A soft finger's foot lies in a slot that is open at both ends of its holder, and this piece closes one end. Seen from outside, with the datum at the middle of the end face's lower edge, the face is 51 mm wide, 20.2 mm high on the left and 11.2 mm on the right, with a straight top that lies against the gripper's flat bottom plate.

Tapped M3 holes lie 22.25 mm to each side, 6.3 mm up. The silicone foot stands 0.4 mm proud and must be pressed flush. From it a hard, round-ended tenon, 16 × 4.5 mm and centred 7.2 mm up, stands 1.5 mm out of the face. Through this tenon the piece must stop the finger from dropping, with up to 20 N. It is splashed and wiped daily, and 600 are needed a year.

The piece is a flat cover with one pocket, so it is laser-cut from 6061 sheet and milled once. Its outline follows the holder's end face, with the two lower corners rounded to 3 mm, so no ledge collects dirt. Anodising protects it from washing.

The pocket is a round-ended slot of 16.6 × 4.8 mm in the inner face. It is 1.7 mm deep, so the 1.5 mm tenon never touches its floor and the plate can pull up against the holder and squeeze the silicone. The slot is centred 7.3 mm up, which puts its lower edge only 0.05 mm under the tenon. The finger is caught almost at once, and the spare room lies above.

The plate is 3 mm thick, because the usual stock sizes of 6061 sheet here are 2.5 and 3 mm. That keeps 1.3 mm behind the pocket, where 2.5 mm would leave only 0.8 mm. Two 3.4 mm holes take the screws. With a sloping top and a pocket on one face, the piece is handed and can't be turned over.

The part in build123d (millimetres):

```python
"""Mirrored clamp, drawn flat: seen from outside, x runs right and y up from the datum. z points outward, and z = 0 is halfway through the plate, not on the holder's end face."""

import math
from build123d import *

SPLAY = 10
ROOT_DROP = 15.5
HOLDER_W, HOLDER_R = 51, 3
CLAMP_SCREW_X, CLAMP_SCREW_Z = 22.25, 6.3
CLAMP_T = 3  # stock sheet
MORTISE, MORTISE_DEPTH = (16.6, 4.8), 1.7  # in each clamp's inner face, for the root's tenon
TENON = (16, 4.5)
TENON_Z = 7.2
M3_CLEAR = 3.4
SIN, COS, TAN = (f(math.radians(SPLAY)) for f in (math.sin, math.cos, math.tan))
MORTISE_Z = TENON_Z + (MORTISE[1] - TENON[1]) / 2 - 0.05
CUT = Mode.SUBTRACT


def holder_outline():
    """The face of holder and clamp: square to the finger below, and flat on the bottom plate above."""
    half = HOLDER_W / 2
    with BuildSketch() as outline:
        Polygon((-half, 0), (half, 0), (half, ROOT_DROP / COS - half * TAN), (-half, ROOT_DROP / COS + half * TAN), align=None)
        fillet(outline.vertices().group_by(Axis.Y)[0], HOLDER_R)
    return outline.sketch


def make_holder_clamp():
    with BuildPart() as clamp:
        with BuildSketch():
            add(holder_outline())
            with Locations((-CLAMP_SCREW_X, CLAMP_SCREW_Z), (CLAMP_SCREW_X, CLAMP_SCREW_Z)):
                Circle(M3_CLEAR / 2, mode=CUT)
        extrude(amount=CLAMP_T / 2, both=True)
        with BuildSketch(Plane.XY.offset(CLAMP_T / 2)):
            with Locations((0, MORTISE_Z)):
                SlotOverall(*MORTISE)
        extrude(amount=-MORTISE_DEPTH, mode=CUT)
    return clamp.part


clamp = make_holder_clamp()
with BuildPart() as mirrored:
    add(clamp)
    mirror(about=Plane.XY, mode=Mode.REPLACE)

result = mirrored.part
```
